A fan's drive electronics sit in a cast housing that is screwed to the back of the motor. The gasket keeps water out of that joint.
- Housing flange: 240 mm in diameter, cut off by a flat 113 mm from the centre.
- The housing's cavity is 204 mm in diameter, with a flat 80.5 mm from the centre on the same side.
- Screws: six M5 on a 224 mm circle, 60° apart, the first parallel to the flat. Round each, the flange has a metal stop 9.5 mm in diameter and 2 mm high that rests on the motor.
- The screw threads go right through to the wet side of the motor's wall.
- The motor's face is machined flat.
- Protection to IP55 in air from -25 to +40 °C, with condensation at times.
- Needed: 4,000 a year.

The stops fix the joint at 2 mm, whatever the screws' torque. I fill it with 3 mm closed-cell EPDM foam, squeezed by (3 - 2) / 3 = 33%. The foam follows small unevenness in the cast flange, and closed cells don't soak up condensate.

The outside follows the flange. The inside is 204 mm in diameter, level with the cavity, which leaves a band 18 mm wide. Along the flat side the inner edge lies 85 mm from the centre, so the band is 28 mm wide there.

Six holes of 9.9 mm clear the stops by 0.2 mm all round. Foam caught under a stop would hold the joint open. Water can creep up the screw threads, so the seal has to pass inside the screws: at least 5 mm of unbroken foam lies between each hole and the cavity. Outside the holes 3 mm remain.

The part is a flat outline with holes, and a steel-rule die cuts it in one stroke.

The model, in CadQuery:

```python
"""Housing gasket."""

import cadquery as cq

HOUSING_R = 105
HOUSING_FLAT = 85
WALL = 3
RIM_R = 120
RIM_FLAT = 113
HOUSING_SCREW_R = 112
GASKET_T = 3
STOP_D = {4: 7.5, 5: 9.5}


def clipped(radius, flat, corner=0):
    """A disc with a flat on its +Y side."""
    body = (
        cq.Workplane("XY")
        .circle(radius)
        .extrude(GASKET_T)
        .cut(
            cq.Workplane("XY")
            .center(0, flat + radius)
            .rect(2 * radius, 2 * radius)
            .extrude(GASKET_T)
        )
    )
    if corner:
        body = body.edges("|Z").edges(">Y").fillet(corner)
    return body


screw_holes = (
    cq.Workplane("XY")
    .polarArray(HOUSING_SCREW_R, 0, 360, 6)
    .circle((STOP_D[5] + 0.4) / 2)
    .extrude(GASKET_T)
)

result = (
    clipped(RIM_R, RIM_FLAT)
    .cut(clipped(HOUSING_R - WALL, HOUSING_FLAT, 12))
    .cut(screw_holes)
)
```
